The column of our welding positioner is screwed down on two box tubes of the base, and nobody can hold a nut inside them. Please design what gives the screws their thread; one is needed in each tube, 200 a year.

The tube is 65 wide and 115 high inside, with a top wall of 5. Measured from its open rear end, the top wall has four 22 holes on its centre line, at 46, 168, 290 and 412. M20 screws of class 8.8 come down through them and reach 27 below the wall's underside. Each is tightened to about 120 kN. When a loaded machine stops hard, the worst screw sees about 25 kN of pull from the column. The tube's end is closed later, so the piece can still go in from there.

Four threads in a row, out of reach once the tube is closed, suggest one bar rather than four loose nuts. It is sawn from 40 × 25 flat bar in S235, which welds readily to the tube, and 40 goes easily into the 65 inside.

The 25 thickness is set by the thread. Its shear area is about π × 20 × 25 × 0.8 = 1,260 mm², good for some 270 kN at 216 MPa. An M20 of class 8.8 breaks at about 203 kN, so the screw fails before the bar, and the 27 reach uses the full thickness.

The bar is 434 long. Its first hole lies 43 from the rear end, which leaves the bar 3 inside the tube, where a weld can reach it. At the other end 25 remain beyond the last hole. The threads are cut through the tube's own holes after welding, so they line up whatever the weld has pulled. For drilling, the bar is packed up from the tube's floor, 90 below it: the weld at its end can't take the thrust, and some 3 kN at the last hole would bend the bar.

The model, in FreeCAD:

```python
"""Nut bar.

z runs along it from its rear end, which lies 3 inside the tube's, and y is up.
NUT_BAR_Y and FLANGE_BOLT_Y count forward from the tube's hole at 412.
"""

import FreeCAD as App
import Part
from FreeCAD import Vector

NUT_BAR, NUT_BAR_Y = (40, 25, 434), -409
FLANGE_BOLT_Y = [-122 * k for k in range(4)]

bar = Part.makeBox(*NUT_BAR, Vector(-NUT_BAR[0] / 2, -NUT_BAR[1] / 2, 0))
holes = [
    Part.makeCylinder(20 / 2, NUT_BAR[1] + 2, Vector(0, -NUT_BAR[1] / 2 - 1, y - NUT_BAR_Y), Vector(0, 1, 0))
    for y in FLANGE_BOLT_Y
]

result = bar.cut(holes)
Part.show(result)
```
